- One of a pair on a robot digit's base axle. It carries the first phalanx and helps to centre the worm wheel.
- Datum: the wheel's middle plane, distances outward along the axle.
- Axle: 5.96 mm, ground steel.
- Wheel hub: 14 mm across, ends at 8.2 mm.
- Housing cheek: inner face at 20.3 mm. The pair should leave the wheel 0.1 mm of end play in all.
- Phalanx: printed nylon with an 8 mm reamed bore, from 9.4 to 20 mm. It must not rub on the hub.
- Load: 170 N across each bush. Wheel and phalanx swing at different rates, up to 60 deg/s.
- Greased at assembly, indoors.
- 180 a year.

Two jobs meet here: a bearing between steel and nylon, and a distance piece. A turned phosphor bronze bush does both. Bought flanged bushes come in fixed lengths, and the length is what centres the wheel.

It is 12.05 mm long, from 8.25 to 20.3 mm, so the pair leaves 0.1 mm in all. The sleeve is 7.96 mm outside and runs freely in the phalanx; its 6 mm bore runs on the axle. Over the phalanx's 10.6 mm of bore, 170 N gives 170 / (8 × 10.6) = 2 MPa, low enough for nylon.

A flange 12 mm across and 0.9 mm thick sits between hub and phalanx. It ends 0.25 mm short of the nylon, so a drifting phalanx meets the flange and never the turning hub.

Bore, sleeve and far end are turned in one chucking to stay square. The flange is then faced to length.

The model, in CadQuery:

```python
"""Base bush. Reaches from the worm wheel's hub to the housing's cheek: a pair holds the wheel on the worm's centre plane, and the first phalanx floats on them. Its flange stands on z = 0."""

import cadquery as cq

PLAY = 0.04
LEAD_IN = 0.3
POCKET_W = 40.6
WHEEL_W = 8.4
WHEEL_PLAY = 0.1  # endwise, between the base bushes; the mesh allows 0.2 to each side
AXLE_D = 6
BASE_BUSH_D, FLANGE_D, FLANGE_T = 8, 12, 0.9
CRANK_T = 4
CRANK_SPAN = WHEEL_W + 2 * CRANK_T
BUSH_START = (CRANK_SPAN + WHEEL_PLAY) / 2
BASE_BUSH_L = POCKET_W / 2 - BUSH_START

BASE_BUSH_R = (BASE_BUSH_D - PLAY) / 2

bush = (
    cq.Workplane("XY")
    .circle(FLANGE_D / 2)
    .extrude(FLANGE_T)
    .union(cq.Workplane("XY").circle(BASE_BUSH_R).extrude(BASE_BUSH_L))
    .faces(">Z")
    .workplane()
    .hole(AXLE_D)
    .faces("<Z or >Z")
    .edges()
    .chamfer(LEAD_IN)
)

result = bush
```
